- Quantity: 6,000 a year, half for each side of a racing drone.
- Job: holds a rear motor, its controller and a light. Datum: craft centre, y forward, right side.
- Motor at (95, -90): 16.6 mm foot, four M2 threads 6 mm from the axis on x and y, a 6 mm clip turning beneath. Three 1.2 mm leads pass 11.5 mm from the axis at 132 degrees from x.
- Body: 3 mm dowels at (21.2, -48) and (23, -60.5), with M2 screws through; a further M2 screw at (22, -27.5). A block below supports x 18.5 to 33, y -63.5 to -43.5.
- Controller cover underneath: M1.6 screws at (43.4, -30.8), (33.0, -43.6), (78.8, -62.6), (71.5, -71.6).
- LED strip, 24 x 1.5 mm, sunk in the rear edge at (60.2, -72.9), sloping 34.5 degrees back outward, under a 29 mm cover.
- Battery pad: keep x under 7.5 free.
- Load: 5 N upward at the motor; grit and grass.

The motor lies diagonally behind the body, so the arm runs out at about 40 degrees and its root reaches forward to y -24.3. That brings in the third screw, 20 mm ahead of the nearer dowel. The dowels themselves are only 12.6 mm apart, which makes sideways blows the arm's weak case.

It is routed from 2.5 mm phenolic laminate. The same piece, turned over, serves the left side.

The weakest section is at the inner end of the light's notch, where 24.5 mm of width remains. With the motor 52 mm away, 5 x 52 / (24.5 x 2.5^2 / 6) = 10 MPa, about a tenth of what the laminate bears.

The notch is 2.1 mm deep, so the LEDs sit behind the edge. The inner edge stops at x 8, half a millimetre from the battery's pad. A 7 mm hole clears the motor's clip.

The part in OpenSCAD (millimetres):

```openscad
// Rear arm.

$fn = 96;

MOTOR_X = 95;
MOTOR_Y = 90;
ARM_T = 2.5;
BAY_X = 18.5;
ROUT_R = 1.1;
CLEAR_M2 = 2.2;
CLEAR_M16 = 1.8;
BOLT_X = 21.2;
TAIL_BOLT = [BOLT_X, -48];
FLANGE_SCREW = [23, -60.5];
REAR_DOWELS = [TAIL_BOLT, FLANGE_SCREW];
DOWEL_HOLE = 3.1;
FIN_SCREW = [22, -27.5];
PAD_R = 12.5;
SHAFT_HOLE = 7;
LEAD_SLOT_R = 11.5;
LEAD_SLOT = [3.2, 6];
REAR_ARM = [
    [8, -24.3], [8, -60], [16, -60], [BAY_X, -68], [34, -68],
    [34, -62.3], [44.8, -62.3], [76, -83.7], [84.8, -96.8], [95, -90],
    [103.4, -81.1], [86, -62.5], [42.7, -24.3]
];
ESC = [38.2, -37.2];
ESC_HEADING = -39;
ESC_SPAN = 47.5;
BAR = [60.2, -72.9];
BAR_HEADING = 145.5;
LEADS = 132;
EAR_IN = 8.2;
EAR_OUT = 5.8;
BAR_L = 29;
BAR_NOTCH = 2.1;
FOOT_SCREW_R = 6;

// Gives every inside corner of the outline the router's radius.
module round_inside_corners(radius) {
    offset(r = -radius) offset(delta = radius) children();
}

module holes(points, diameter) {
    for (p = points) translate(p) circle(d = diameter);
}

function ears(span) = [[0, EAR_IN], [0, -EAR_IN], [span, EAR_OUT], [span, -EAR_OUT]];

// Arm with its motor pad and light bar notch.
module arm_outline() {
    round_inside_corners(ROUT_R)
        difference() {
            union() {
                polygon(REAR_ARM);
                translate([MOTOR_X, -MOTOR_Y]) circle(PAD_R);
            }
            translate(BAR) rotate(BAR_HEADING)
                square([BAR_L + 0.4, 2 * BAR_NOTCH], center = true);
        }
}

module motor_holes() {
    circle(d = SHAFT_HOLE);
    for (a = [0 : 90 : 270])
        rotate(a) translate([FOOT_SCREW_R, 0]) circle(d = CLEAR_M2);
    rotate(LEADS) translate([LEAD_SLOT_R, 0])
        offset(r = ROUT_R)
            square([LEAD_SLOT[0] - 2 * ROUT_R, LEAD_SLOT[1] - 2 * ROUT_R], center = true);
}

linear_extrude(height = ARM_T, center = true)
    difference() {
        arm_outline();
        translate([MOTOR_X, -MOTOR_Y]) motor_holes();
        translate(ESC) rotate(ESC_HEADING) holes(ears(ESC_SPAN), CLEAR_M16);
        holes(REAR_DOWELS, DOWEL_HOLE);
        holes([FIN_SCREW], CLEAR_M2);
    }
```
